Enclose a servo motor's 70 mm brake and carry the encoder behind it; z = 0 is the front joint. The 80 mm square motor housing ahead has corner flutes for M6 heads on a 90 mm circle, a 3 mm dowel at (22, -35.6), and takes M4 screws at (22, 35.6) and each quarter turn. An inner cover with a 75.4 h6 rim and 1 mm O-ring reaches z = 8, its 3 mm dowel at (0, -34.5). The brake, notched 9.2 mm wide at 270° to within 29.4 mm of the axis, ends at z = 35.75, with M3 threads on a 59 mm circle at 105, 225 and 345°, and M3 screw heads on a 61 mm circle at 60, 180 and 300° that reach z = 38.75; a 32 mm dust disc with a 16 mm hub turns at z = 37.5 to 38.7. The rear cover has a 68.2 mm bore and seats at z = 43, with M3 screws likewise from (-22, 35.6); the encoder spring takes M3 at x = ±24, z = 45.5. It carries 3.3 N m at 120 °C, IP65; 30,000 yearly.

A fluted cup with a rib, pads and a ring inside is a die casting at 30,000 a year, in A380. Only the seats, faces and holes are machined.

The bore for the inner cover is 75.4 mm, and its shoulder lies at 8.3 mm. That leaves the cover 0.3 mm free, so the two housings close on each other. A recess 0.75 mm deep squeezes the O-ring by a quarter. It leaves only 0.8 mm of metal to the M4 holes, the tightest spot.

Behind the shoulder the room tapers by 1.7° for the die and still clears the brake by about 0.9 mm. A rib takes the inner cover's dowel: 3.3 N m at 34.5 mm is 96 N. Three pads meet the brake's back, and their screw heads are sunk below the plane of the encoder spring.

A ring 2.5 mm high surrounds the dust disc at about 1 mm, which makes a crooked path for dust. The 17 mm rear hole clears the disc's hub by 0.5 mm.

The model, in CadQuery:

```python
"""Brake housing."""

import math
import cadquery as cq

FRAME = 80
HALF = FRAME / 2
FLUTE_EDGE, FLUTE_ROOT, FLUTE_R, EDGE_R = 25.6, 26.2, 7.5, 2.5
SEAM_AT = 77
REAR_AT = 120
SCREW_ALONG, SCREW_OUT = 22, 35.6
BODY_SCREWS = [(SCREW_ALONG, SCREW_OUT), (-SCREW_OUT, SCREW_ALONG), (-SCREW_ALONG, -SCREW_OUT), (SCREW_OUT, -SCREW_ALONG)]
COVER_SCREWS = [(-x, y) for x, y in BODY_SCREWS]
COVER_TAP = 8.5
ORING_SEAT_D = 77.8
ORING_DEPTH = 0.75
DOWEL_L = 8
DOWEL_SLIP = 3.1
SEAM_DOWEL = COVER_SCREWS[2]
STOCK = 0.5  # on cast faces that are machined
LEAD_IN = 0.5
CAST_R = 0.8
PITCH = {2: 0.4, 2.5: 0.45, 3: 0.5, 4: 0.7, 5: 0.8}
CLEAR = {2: 2.4, 2.5: 2.9, 3: 3.4, 4: 4.3}
DRILL_POINT = 140
MOUTH = 0.4  # a tapped hole's countersink, over the thread's diameter
SPIGOT_D, SPIGOT_L, SPIGOT_EDGE, MIDDLE_L, END_PLAY = 75.4, 3, 0.3, 11, 0.3
MIDDLE_AT = SEAM_AT - SPIGOT_L
MIDDLE_BOSS_D = 7.5
MIDDLE_DOWEL = (0, -34.5)
BRAKE_AT = MIDDLE_AT + MIDDLE_L
PLATE_T, DISC_T, ARMATURE_T, BRAKE_BODY_L = 2.8, 4, 3.8, 17
AIR_GAP = 0.15  # inside the brake, between its armature and its magnet
DISC_AT = BRAKE_AT + PLATE_T
ARMATURE_AT = DISC_AT + DISC_T
BRAKE_BODY_AT = ARMATURE_AT + ARMATURE_T + AIR_GAP
BRAKE_END = BRAKE_BODY_AT + BRAKE_BODY_L
WALL_ANGLES = (105, 225, 345)
WALL_PCD = 59
WALL_GRIP = 6
WALL_PAD_D = 8
WALL_SINK_D = 6
BRAKE_HOUSING_L = REAR_AT - SEAM_AT
REAR_WALL, REAR_HOLE, BRAKE_ROOM_D, BRAKE_ROOM_DRAFT = 3.5, 17, 73.5, 1.7
KEY_RIB_W = 8.2
COVER_PILOT_D, COVER_PILOT_H = 68, 2.5
DUST_D = 32
DUST_GAP = 0.8
BAFFLE_H = 2.5
WING_PITCH = 48


def polar(r, angle):
    return (r * math.cos(math.radians(angle)), r * math.sin(math.radians(angle)))


def slope(angle):
    return math.tan(math.radians(angle))


def half_section(points):
    """A section (radius, z) to revolve about Z."""
    return cq.Workplane("XZ").polyline(list(dict.fromkeys(points))).close()


def blind_hole(d, depth, drill=None, drilled=None):
    """A countersunk hole from z = 0 down, with the drill's point under it."""
    drill, drilled = drill or d, drilled or depth + 1
    return half_section([
        (0, 0), ((d + MOUTH) / 2, 0), (d / 2, -MOUTH / 2), (d / 2, -depth), (drill / 2, -depth),
        (drill / 2, -drilled), (0, -drilled - drill / 2 / slope(DRILL_POINT / 2))]).revolve(360, (0, 0, 0), (0, 1, 0))


def tapped_hole(d, depth):
    return blind_hole(d, depth, d - PITCH[d], depth + 2 * PITCH[d])


def fluted_block(z0, z1):
    """The body's block: a square whose corner flutes clear the mounting bolts."""
    quarter = [(HALF, FLUTE_EDGE), (FLUTE_ROOT, FLUTE_ROOT), (FLUTE_EDGE, HALF)]
    points = []
    for _ in range(4):
        points += quarter
        quarter = [(-y, x) for x, y in quarter]
    return (
        cq.Workplane("XY", origin=(0, 0, z0))
        .polyline(points).close()
        .extrude(z1 - z0)
        .edges("|Z and (not (>X or <X or >Y or <Y))").fillet(FLUTE_R)
        .edges("|Z and (>X or <X or >Y or <Y)").fillet(EDGE_R)
    )


BRAKE_SHOULDER = BRAKE_AT + END_PLAY - SEAM_AT
BRAKE_SEAT = BRAKE_END - SEAM_AT
WALL_SCREWS = [polar(WALL_PCD / 2, angle) for angle in WALL_ANGLES]
BRAKE_FLOOR = BRAKE_HOUSING_L - REAR_WALL
WING_SCREWS = [(side * WING_PITCH / 2, 0) for side in (1, -1)]


def brake_room():
    """The room in the casting, with the dust disc's baffle standing on its floor."""
    room, baffle = BRAKE_ROOM_D / 2, DUST_D / 2 + DUST_GAP
    return (
        half_section([
            (0, -STOCK), (SPIGOT_D / 2 - 0.3, -STOCK), (SPIGOT_D / 2 - 0.8, BRAKE_SHOULDER - STOCK), (room, BRAKE_SHOULDER - STOCK),
            (room - (BRAKE_FLOOR - BRAKE_SHOULDER) * slope(BRAKE_ROOM_DRAFT), BRAKE_FLOOR),
            (baffle + 2.4, BRAKE_FLOOR), (baffle + 2.1, BRAKE_FLOOR - BAFFLE_H), (baffle + 0.3, BRAKE_FLOOR - BAFFLE_H),
            (baffle, BRAKE_FLOOR), (0, BRAKE_FLOOR)])
        .revolve(360, (0, 0, 0), (0, 1, 0))
        .edges("%CIRCLE")
        .filter(lambda e: e.Center().z > BRAKE_FLOOR - 0.01 and e.radius() > baffle + 5)
        .fillet(1.5)
        .edges("%CIRCLE")
        .filter(lambda e: e.Center().z > BRAKE_FLOOR - 0.01 and e.radius() < baffle + 5)
        .fillet(0.8)
    )


def brake_housing_casting():
    """A fluted cup with the brake's pads and the dust disc's baffle inside, and the cover's pilot and the encoder's pads behind."""
    back = BRAKE_HOUSING_L + STOCK
    pilot, top = COVER_PILOT_D / 2, BRAKE_HOUSING_L + COVER_PILOT_H + STOCK
    rear = cq.Workplane("XY", origin=(0, 0, BRAKE_HOUSING_L))
    pilot_ring = half_section([
        (pilot - 2.6, BRAKE_HOUSING_L), (pilot - 2.3, top), (pilot + 0.3, top), (pilot + STOCK, back),
        (pilot + STOCK, BRAKE_HOUSING_L)]).revolve(360, (0, 0, 0), (0, 1, 0))
    wing_pads = (
        cq.Workplane("XY", origin=(0, 0, BRAKE_HOUSING_L))
        .pushPoints(WING_SCREWS)
        .circle(MIDDLE_BOSS_D / 2)
        .extrude(COVER_PILOT_H + STOCK, taper=5)
    )
    casting = (
        fluted_block(-STOCK, back)
        .cut(brake_room())
        .cut(rear.circle(pilot).extrude(STOCK))
        .union(pilot_ring)
        .union(wing_pads)
        .edges("%CIRCLE")
        .filter(lambda e: abs(e.Center().z - BRAKE_HOUSING_L) < 0.01 and e.radius() < pilot - 0.01)
        .fillet(CAST_R)
    )
    # YX looks down from the floor, so its x is the part's y
    wall_pads = (
        cq.Workplane("YX", origin=(0, 0, BRAKE_FLOOR))
        .pushPoints([(y, x) for x, y in WALL_SCREWS])
        .circle(WALL_PAD_D / 2)
        .extrude(BRAKE_FLOOR - BRAKE_SEAT + STOCK, taper=5)
    )
    # The rib that takes the inner cover's dowel
    rib_l = BRAKE_FLOOR - BRAKE_SHOULDER + STOCK
    root, foot = KEY_RIB_W / 2, -KEY_RIB_W / 2 - 0.4
    tip = root - rib_l * slope(BRAKE_ROOM_DRAFT)
    rib = (
        cq.Workplane("XY", origin=(*MIDDLE_DOWEL, BRAKE_FLOOR))
        .moveTo(root, foot).lineTo(root, 0).threePointArc((0, root), (-root, 0)).lineTo(-root, foot).close()
        .workplane(offset=-rib_l)
        .moveTo(tip, foot).lineTo(tip, 0).threePointArc((0, tip), (-tip, 0)).lineTo(-tip, foot).close()
        .loft(ruled=True)
    )
    return casting.union(wall_pads).union(rib)


pilot, top = (COVER_PILOT_D - 0.2) / 2, BRAKE_HOUSING_L + COVER_PILOT_H
machined = half_section([
    (FRAME, 0), (ORING_SEAT_D / 2, 0), (ORING_SEAT_D / 2, ORING_DEPTH), (SPIGOT_D / 2 + SPIGOT_EDGE, ORING_DEPTH),
    (SPIGOT_D / 2, ORING_DEPTH + SPIGOT_EDGE), (SPIGOT_D / 2, BRAKE_SHOULDER), (REAR_HOLE / 2, BRAKE_SHOULDER),
    (REAR_HOLE / 2, top), (pilot - LEAD_IN, top), (pilot, top - LEAD_IN), (pilot, BRAKE_HOUSING_L), (FRAME, BRAKE_HOUSING_L)
]).revolve(360, (0, 0, 0), (0, 1, 0))
housing = brake_housing_casting().intersect(machined)

housing = housing.cut(
    cq.Workplane("XY").pushPoints(BODY_SCREWS).circle(CLEAR[4] / 2).extrude(BRAKE_HOUSING_L))
for x, y in COVER_SCREWS:
    housing = housing.cut(tapped_hole(3, COVER_TAP).translate((x, y, BRAKE_HOUSING_L)))
housing = (
    housing.copyWorkplane(cq.Workplane("XY", origin=(0, 0, top)))
    .pushPoints(WING_SCREWS)
    .cskHole(3, 3 + MOUTH, 90, depth=COVER_PILOT_H + REAR_WALL + 1)
)
housing = housing.cut(
    cq.Workplane("XY", origin=(0, 0, BRAKE_SEAT - 2 * STOCK))
    .pushPoints(WALL_SCREWS)
    .circle(WALL_PAD_D / 2)
    .extrude(2 * STOCK))
housing = (
    housing.copyWorkplane(cq.Workplane("XY", origin=(0, 0, top)))
    .pushPoints(WALL_SCREWS)
    .cboreHole(CLEAR[3], WALL_SINK_D, top - BRAKE_SEAT - WALL_GRIP, depth=top - BRAKE_SEAT)
)
dowel_hole = blind_hole(DOWEL_SLIP, DOWEL_L / 2).rotate((0, 0, 0), (1, 0, 0), 180)
for place in [(*SEAM_DOWEL, 0), (*MIDDLE_DOWEL, BRAKE_SHOULDER)]:
    housing = housing.cut(dowel_hole.translate(place))

result = housing
```
